- Palm lever on a saw's rear grip: until it is pressed, the trigger can't move.
- Datum: its 4 mm pivot pin; x rearward, y up.
- Grip: top edge from (0, 9) to (60, -16); slot in it 15 mm wide.
- Pressing turns the lever 8°, rear end down. It stops on a fixed 4 mm steel pin at (-17.1, 7.5) and rests on a 4 mm post at (-18, -4).
- Return spring: 6.6 mm inside, 8 mm outside, pushing up at (32.5, -14) with about 5 N.
- Trigger: a 4 mm thick edge from (22.2, -31.2) to (25, -29.2) moves up when pulled. It must be blocked at rest and free to rise 6 mm after the 8°.
- 100 N from the palm, or from a finger on the blocked trigger.
- Wet hands, slurry.
- 3,000 a year.

Palm pad, blocking leg and stop tail work in one plane, so they make one moulding in glass-filled nylon, 14 mm wide in the 15 mm slot.

The pad's rear end stands about 8 mm above the grip and sinks nearly flush when pressed. It is hollowed from one side to keep the walls even. A small peg centres the spring.

A 4 mm web reaches down to the trigger. Its end face lies nearly square to the line to the pivot, so a pull on the blocked trigger pushes toward the pin and can't open the lever. Pressing slides that face about 5 mm forward and down, off the trigger's edge.

The tail is 5 mm thick and runs between post and pin, which sets both ends of the swing. With 100 N at the pad's tip it presses the pin with 100 x 58/18 = 320 N, and bends with about 75 MPa. That is high for wet nylon, so it is to be tested.

The model, in FreeCAD:

```python
"""Lockout."""

from math import radians, tan
import FreeCAD as App
import Part
from FreeCAD import Vector

DRAFT = 1.5
LOCKOUT_AT = (470, 54)
LEVER_HALF = 7
LEVER_PIN = 4
LOCKOUT_TAIL = (-21, -2, 0, 3)
LOCKOUT_WEB = [(-8, -1, 1), (-2, -8, 3), (21.6, -30.9, 0.4), (25, -28.5, 0.4), (14, -13, 2), (14, 2, 1), (0, 5.5, 4), (-8, 2, 1)]
LOCKOUT = [(6.5, -9, 2), (25, -14, 1), (39, -14, 1), (53, -21, 2), (58, -7, 3), (6.5, 9.5, 3)]
LEVER_SPRING_AT, LEVER_SPRING = (502.5, 15), dict(wire=0.7, outer=8, active_coils=8, free_length=32, fitted_length=25)


def outline(corners, inset=0, z=0):
    """A closed profile through anticlockwise corners (x, y, radius), moved inward by inset."""
    arcs = []
    for a, b, c in zip(corners[-1:] + corners, corners, corners[1:] + corners[:1]):
        point = Vector(b[0], b[1], z)
        into = (point - Vector(a[0], a[1], z)).normalize()
        out = (Vector(c[0], c[1], z) - point).normalize()
        reach = b[2] * tan(into.getAngle(out) / 2)
        # the radius is negative where the profile turns clockwise
        radius = b[2] if into.cross(out).z > 0 else -b[2]
        first = Vector(-into.y, into.x, 0)
        last = Vector(-out.y, out.x, 0)
        middle = (first + last).normalize()
        centre = point - into * reach + first * radius
        arcs.append([centre - normal * (radius - inset) for normal in (first, middle, last)])
    edges = []
    for before, arc in zip(arcs[-1:] + arcs, arcs):
        edges.append(Part.LineSegment(before[2], arc[0]).toShape())
        edges.append(Part.Arc(*arc).toShape())
    return Part.Wire(edges)


def oblong(x0, y0, x1, y1, radius):
    return [(x0, y0, radius), (x1, y0, radius), (x1, y1, radius), (x0, y1, radius)]


def drafted(corners, high, inset=0, z=0):
    """A pad that narrows upward from z."""
    foot = outline(corners, inset, z)
    top = outline(corners, inset + high * tan(radians(DRAFT)), z + high)
    return Part.makeLoft([foot, top], True, True)


def mirrored(shape):
    """The shape together with its mirror image below z = 0."""
    return shape.fuse(shape.mirror(Vector(0, 0, 0), Vector(0, 0, 1)))


def both_ways(corners, half):
    """A pad drafted to both sides of z = 0."""
    return mirrored(drafted(corners, half))


def post(d, high, draft=DRAFT, at=(0, 0, 0), way=(0, 0, 1)):
    """A round boss, d across at its foot, drafted toward its end; a negative draft makes a well."""
    return Part.makeCone(d / 2, d / 2 - high * tan(radians(draft)), high, Vector(*at), Vector(*way))


def lever_pocket(corners):
    return drafted([(x, y, max(r, 3.2)) for x, y, r in corners], 2 * LEVER_HALF - 2.5, inset=2.2, z=-LEVER_HALF)


def lever(corners, web, tail, peg):
    """The lever about its pin: a pad cored from the -z side, a web, a hub, a tail, and a peg for the spring."""
    hub = mirrored(post(8.5, LEVER_HALF))
    bore = mirrored(post(LEVER_PIN + 0.2, LEVER_HALF, -0.6))
    return (
        both_ways(corners, LEVER_HALF)
        .fuse(both_ways(web, 2))
        .fuse(both_ways(oblong(*tail, 1), LEVER_HALF))
        .fuse(hub)
        .cut(lever_pocket(corners))
        .cut(bore)
        .fuse(peg)
        .removeSplitter()
    )


seat = (LEVER_SPRING_AT[0] - LOCKOUT_AT[0], LEVER_SPRING_AT[1] + LEVER_SPRING["fitted_length"] - LOCKOUT_AT[1])
peg = post(5.6, 4, 5, at=(seat[0], seat[1] + 1, 0), way=(0, -1, 0))

result = lever(LOCKOUT, LOCKOUT_WEB, LOCKOUT_TAIL, peg)
Part.show(result)
```
